- Stands across the inside of a machine's sheet-metal nose, ties its sides together and carries two headlamps and a grille.
- Datum: middle plane for x, ground for z.
- Nose sides, 1.2 mm steel: inner faces about 253 mm from the middle between z 556 and 680, closing to about 249 at z 715.
- Lamps: M5 threads at x ±125 and ±192, z 612, and x ±192, z 718. Leads leave at x ±165, z 660.
- Grille: two flanges meet the front face, at z 566 (140 mm wide) and z 779 (252 mm wide). Cooling air must pass between them.
- The open hood's stay pulls at x -214, z 577, with about 300 N, mostly downward as the shut hood stands. Its pin sits 26 mm behind the sheet, in a lug 40 mm high that is welded to the back face.
- Vibration, dust, rain; steel neighbours are weldable.
- 500 a year.

All the fixing points lie in one plane, so a flat sheet is enough. I cut it by laser from 3.04 mm S235; it needs no bend and no tool. The stay's pull runs mostly parallel to the sheet but 26 mm behind it, so it also twists the sheet, with up to 300 x 26 = 7800 N mm. Even if a strip only as high as the lug leads that to the nose's side, the shear stress is 7800 / (40 x 3.04² / 3) = 63 N/mm², under half of the 136 at which S235 yields in shear.

The side edges follow the nose's inner faces with 0.15 mm of play, close enough to weld to thin sheet. Above z 715 the corners slope inward to a top edge at z 787.

The air passes through a window that widens upward with the grille, from 150 mm at z 586 to 260 mm at z 757, with 12 mm corners. It stays about 20 mm inside both grille flanges, so they have solid sheet to be welded to. The lower edge lies at z 556, 10 mm under the lower flange.

Six 5.5 mm holes take the lamp screws, and two of 20 mm pass the leads.

The part in build123d (millimetres):

```python
"""Lamp carrier. Ties the nose's sides together and takes lamps and upper grille.

Drawn lying flat: x is from the middle plane, y is the height above the ground (the brief's z),
and z is the thickness, with the front face on top."""

import functools
import math
from build123d import *

SKIN = 1.21
SHEET = 3.04
CLEAR = {3: 3.4, 4: 4.5, 5: 5.5, 6: 6.6, 8: 9, 10: 11, 12: 13.5, 14: 15.5, 16: 17.5}  # clearance holes


def rod(d, start, end):
    start, end = Vector(start), Vector(end)
    return Solid.make_cylinder(d / 2, (end - start).length, Plane(start, z_dir=end - start))


def bores(places, d, z0=-200, z1=800):
    """Takes holes along z out of the part being built."""
    add([rod(d, (*p, z0), (*p, z1)) for p in places], mode=Mode.SUBTRACT)


def outline(points, radius=0):
    """A polygon's face, its corners rounded."""
    face = Face(Wire.make_polygon(points))
    face = face if face.normal_at().Z > 0 else Face(Wire.make_polygon(points[::-1]))
    return face.fillet_2d(radius, face.vertices()) if radius else face


HOOD_ROWS = [
    (-100, 290, 330, 290, 244, 38, 254, 272, 259, 317, 261, 95),
    (-100, 400, 345, 400, 244, 38, 254, 272, 263, 320, 266, 95),
    (-100, 510, 370, 510, 244, 38, 254, 272, 270, 327, 275, 95),
    (-94, 590, 420, 548, 245, 40, 261, 290, 280, 338, 289, 90),
    (-62, 685, 480, 574, 245, 47, 264, 283, 285, 328, 295, 76),
    (-16, 768, 530, 590, 241, 47, 264, 287, 285, 335, 295, 58),
    (34, 817, 580, 594, 239, 45, 265, 268, 285, 316, 295, 40),
    (120, 868, 636, 596, 238, 44, 266, 252, 286, 294, 297, 34),
    (235, 908, 690, 597, 238, 46, 267, 222, 287, 266, 297, 32),
    (410, 934, 752, 598, 238, 47, 268, 174, 288, 220, 298, 32),
    (650, 943, 824, 598, 238, 42, 268, 126, 288, 165, 299, 32),
    (880, 933, 880, 598, 238, 37, 268, 98, 288, 134, 299, 32),
]
COWL_ROWS = [
    (850, 933, 850, 668, 238, 37, 268, 98, 288, 134, 295, 32),
    (960, 924, 960, 668, 238, 36, 266, 98, 287, 132, 294, 32),
    (1070, 902, 1055, 668, 238, 30, 263, 92, 286, 120, 293, 28),
    (1140, 845, 1105, 668, 234, 20, 256, 58, 285, 76, 292, 20),
    (1195, 788, 1160, 668, 222, 8, 250, 16, 284, 24, 291, 12),
    (1280, 771, 1250, 668, 215, 5, 248, 8, 283, 13, 290, 12),
    (1420, 762, 1365, 668, 215, 5, 248, 8, 282, 13, 289, 12),
    (1485, 738, 1400, 666, 215, 5, 248, 8, 282, 13, 289, 12),
    (1518, 668, 1418, 660, 215, 5, 248, 8, 282, 13, 289, 12),
]
CREASE = 22  # reach of the rounds at the two creases
LAMP_BACK, LAMP_LEAD, LAMP_SCREWS = 108, (165, 660), [(125, 612), (192, 612), (192, 718)]
GRILLE_FACE = [(-86, 566), (15, 779)]


def eased(rows, count):
    """Rows at even steps along the crown, on curves that pass through the given ones without overshoot."""
    steps = [math.dist(a[:2], b[:2]) for a, b in zip(rows, rows[1:])]
    rates = [[(v - u) / h for u, v in zip(a, b)] for a, b, h in zip(rows, rows[1:], steps)]
    slopes = [rates[0], *([2 * p * q / (p + q) if p * q > 0 else 0 for p, q in zip(a, b)] for a, b in zip(rates, rates[1:])), rates[-1]]
    out = []
    for i in range(count):
        s, k = i * sum(steps) / (count - 1), 0
        while k < len(steps) - 1 and s > steps[k]:
            s, k = s - steps[k], k + 1
        t, h = s / steps[k], steps[k]
        out.append([(1 + 2 * t) * (1 - t) ** 2 * a + t * (1 - t) ** 2 * h * p + t * t * (3 - 2 * t) * b + t * t * (t - 1) * h * q
                    for a, b, p, q in zip(rows[k], rows[k + 1], slopes[k], slopes[k + 1])])
    return out


def station(row):
    """The tangent polygon of half a station, from the crown to the foot: one point at each end of a round, one at its corner."""
    y, z, foot_y, foot_z, xs, ds, x1, d1, x2, d2, x3, reach = row
    crown, down = Vector(0, y, z), Vector(0, foot_y - y, foot_z - z)
    at = lambda x, depth: crown + Vector(x, 0, 0) + down.normalized() * depth
    corners = [at(xs / 2.6, 0), at(xs, ds), at(x1, d1), at(x2, d2), at(x3, down.length)]
    points = [crown, corners[0]]
    for k, r in ((1, reach), (2, CREASE), (3, CREASE)):
        back, on = corners[k - 1] - corners[k], corners[k + 1] - corners[k]
        share = lambda side: 1 / math.hypot(side.length / r, 1.2 if k == 1 and side is back else 2.1)
        points += [corners[k] + back * share(back), corners[k], corners[k] + on * share(on)]
    return points + [corners[4]]


@functools.cache
def hull(name, wall=0.0):
    """The solid under the outer face of the hood or the cowl, or under a face that lies wall further in."""
    rows = eased(*{"hood": (HOOD_ROWS, 30), "cowl": (COWL_ROWS, 26)}[name])
    net, wires = [station(row) for row in rows], []
    for k, half in enumerate(net):
        before, after = net[max(k - 1, 0)], net[min(k + 1, len(net) - 1)]
        square = Vector(1, 0, 0).cross(half[-1] - half[0]).normalized()
        moved = []
        for i, p in enumerate(half):
            sides = [(b - a).normalized() for a, b in zip(half[max(i - 1, 0):i + 1], half[max(i - 1, 0) + 1:i + 2])]
            along = sum(sides, Vector()).normalized()
            inward = square.cross(along)
            lean = abs(along.cross(after[i] - before[i]).normalized().dot(inward))
            moved.append(p + inward * (wall / lean / along.dot(sides[0])))
        other = [Vector(-p.X, p.Y, p.Z) for p in moved]
        spans = [(0, 3), (2, 5), (4, 6), (5, 8), (7, 9), (8, 11), (10, 12)]
        edges = [Edge.make_bezier(*side[a:b]) for side in (moved, other) for a, b in spans]
        wires.append(Wire([*edges, Edge.make_line(moved[-1], other[-1])]))
    return Solid.make_loft(wires)


def on_skin(name, start, way, wall=0.0):
    """Where a line meets a hull, and the outward normal there."""
    return min(hull(name, wall).find_intersection_points(Axis(start, way)), key=lambda hit: (hit[0] - Vector(start)).length)


low, high = GRILLE_FACE[0][1] - 10, GRILLE_FACE[1][1] + 8
edge = [(on_skin("hood", (400, LAMP_BACK, z), (-1, 0, 0), SKIN)[0].X - 0.15, z) for z in (low, 600, 640, 680, 715)] + [(205, 760), (135, high)]
with BuildPart() as carrier:
    extrude(outline(edge + [(-x, z) for x, z in edge[::-1]]), amount=SHEET)
    extrude(outline([(-75, low + 30), (75, low + 30), (130, high - 30), (-130, high - 30)], 12), amount=SHEET, mode=Mode.SUBTRACT)
    bores([(k * x, z) for k in (1, -1) for x, z in LAMP_SCREWS], CLEAR[5])
    bores([(k * LAMP_LEAD[0], LAMP_LEAD[1]) for k in (1, -1)], 20)

result = carrier.part
```
